This arm swings one finger of a servo gripper and drives a mating arm through gear teeth. Measured from the servo's axis, it bolts under a disc horn by two M3 screws on a 14 mm circle, and the horn's centre screw, with a 5.6 mm head, must pass through it. The finger turns on a 3.97 mm pin 42.5 mm out, where two sleeves leave a 2.25 mm slot. The mating gear is 24.5 mm away: module 1.6, 15 teeth to the full circle, 20° pressure angle, tip diameter 27.4. The arm travels from 1.9° to 80° away from straight ahead, on the side away from that gear. A link 4.5 mm wide runs parallel in the same plane, at its nearest 8.3 mm between centre lines. The servo stalls at 2 N m, and one tooth may have to pass all of it. We need 2,400 a year.

The 2.25 mm slot calls for 2 mm sheet, and the teeth choose the alloy. A full stall puts 2000 / 12.25 = 163 N on one tooth, about 176 MPa at its root; 6061-T6 yields at 276. The blank is laser cut, then the teeth are milled and the bore and eye reamed.

Travel covers 78°, or 3.3 tooth pitches, so a sector of seven teeth is enough and always has a tooth beyond the mesh. The flanks are thinned for 0.2 mm of backlash at the 24.5 mm centres.

The 6 mm bore passes the centre screw's head and takes the pin that centres the arm on the horn. The bar is 8 mm wide: 2 N m in its plane gives 2000 / 21.3 = 94 MPa. The eye is 10 mm across, which leaves 3 mm of metal round the pin and still clears the link by 1 mm.

CAD program (FreeCAD, mm):

```python
"""Drive arm."""

import math

import FreeCAD as App
import Part
from FreeCAD import Vector

GEAR_CENTRES = 24.5
CRANK = 42.5  # arms, hole to hole
GEAR_X = GEAR_CENTRES / 2
PLATE_T = 2  # bracket, arms and links
M3_HOLE = 3.2
EYE_BORE = 4
LEAD_IN, LEAD_IN_ANGLE = 0.3, 90  # at reamed and tapped holes
BLEND_R = 1
HORN_PCD = 14
ARM_W, ARM_EYE_D, HUB_D = 8, 10, 20
MODULE, TEETH, PRESSURE_ANGLE, TIP_D = 1.6, 15, 20, 27.4  # teeth of the full circle
SECTOR_TEETH, BACKLASH = 7, 0.2
TIP_R, ROOT_R = 0.35, 0.6
TOOTH_PITCH = 360 / TEETH
DRIVE_FIRST_TOOTH = 59  # from the line of the horn screws
HUB_BORE = 6

Z_AXIS = Vector(0, 0, 1)


def polar(radius, degrees):
    return Vector(radius * math.cos(math.radians(degrees)), radius * math.sin(math.radians(degrees)), 0)


def upright_edges(shape):
    return [e for e in shape.Edges if math.isclose(e.CenterOfMass.z, PLATE_T / 2, abs_tol=1e-4)]


def make_tooth():
    """One involute tooth on +X, thick enough to leave BACKLASH at GEAR_CENTRES."""
    base_r = MODULE * TEETH / 2 * math.cos(math.radians(PRESSURE_ANGLE))

    def involute(radius):
        return math.sqrt((radius / base_r) ** 2 - 1) - math.acos(base_r / radius)

    def half_angle(radius):
        return TOOTH_PITCH / 4 + math.degrees(involute(GEAR_X) - involute(radius) - BACKLASH / 2 / GEAR_CENTRES)

    foot = polar(HUB_D / 2 - MODULE, half_angle(base_r))
    flank = [polar(radius, half_angle(radius)) for radius in (base_r, GEAR_X, TIP_D / 2)]
    left = [foot] + flank
    right = [Vector(p.x, -p.y, 0) for p in left]
    outline = [
        Part.LineSegment(right[0], right[1]),
        Part.Arc(right[1], right[2], right[3]),
        Part.LineSegment(right[3], left[3]),
        Part.Arc(left[3], left[2], left[1]),
        Part.LineSegment(left[1], left[0]),
        Part.LineSegment(left[0], right[0]),
    ]
    wire = Part.Wire([curve.toShape() for curve in outline])
    tooth = Part.Face(wire).extrude(Vector(0, 0, PLATE_T))
    tip_edges = [e for e in upright_edges(tooth) if math.isclose(e.CenterOfMass.x, left[3].x, abs_tol=1e-4)]
    return tooth.makeFillet(TIP_R, tip_edges)


def make_arm(tooth, first_tooth):
    """Hub on the origin, eye on -Y, teeth on the -X side."""
    # the seams of both cylinders are turned into the bar
    hub = Part.makeCylinder(HUB_D / 2, PLATE_T).rotated(Vector(0, 0, 0), Z_AXIS, -90)
    eye = Part.makeCylinder(ARM_EYE_D / 2, PLATE_T).rotated(Vector(0, 0, 0), Z_AXIS, 90)
    eye.translate(Vector(0, -CRANK, 0))
    bar = Part.makeBox(ARM_W, CRANK, PLATE_T, Vector(-ARM_W / 2, -CRANK, 0))
    teeth = [tooth.rotated(Vector(0, 0, 0), Z_AXIS, first_tooth + i * TOOTH_PITCH) for i in range(SECTOR_TEETH)]
    arm = hub.multiFuse([bar, eye] + teeth).removeSplitter()

    root_edges = [e for e in upright_edges(arm)
                  if math.isclose(math.hypot(e.CenterOfMass.x, e.CenterOfMass.y), HUB_D / 2, abs_tol=1e-4)]
    arm = arm.makeFillet(ROOT_R, root_edges)
    eye_edges = [e for e in upright_edges(arm)
                 if -CRANK + 0.01 < e.CenterOfMass.y < ARM_EYE_D / 2 - CRANK - 0.01]
    return arm.makeFillet(BLEND_R, eye_edges)


def lead_in_hole(diameter, y):
    """Through hole with a lead-in at the top face."""
    depth = LEAD_IN / math.tan(math.radians(LEAD_IN_ANGLE / 2))
    bore = Part.makeCylinder(diameter / 2, PLATE_T + 2, Vector(0, y, -1))
    lead_in = Part.makeCone(diameter / 2, diameter / 2 + LEAD_IN, depth, Vector(0, y, PLATE_T - depth))
    return [bore, lead_in]


arm = make_arm(make_tooth(), DRIVE_FIRST_TOOTH)
holes = lead_in_hole(HUB_BORE, 0)
for x in (HORN_PCD / 2, -HORN_PCD / 2):
    holes.append(Part.makeCylinder(M3_HOLE / 2, PLATE_T + 2, Vector(x, 0, -1)))
holes += lead_in_hole(EYE_BORE, -CRANK)
for hole in holes:
    arm = arm.cut(hole)

result = arm.removeSplitter()
Part.show(result)
```
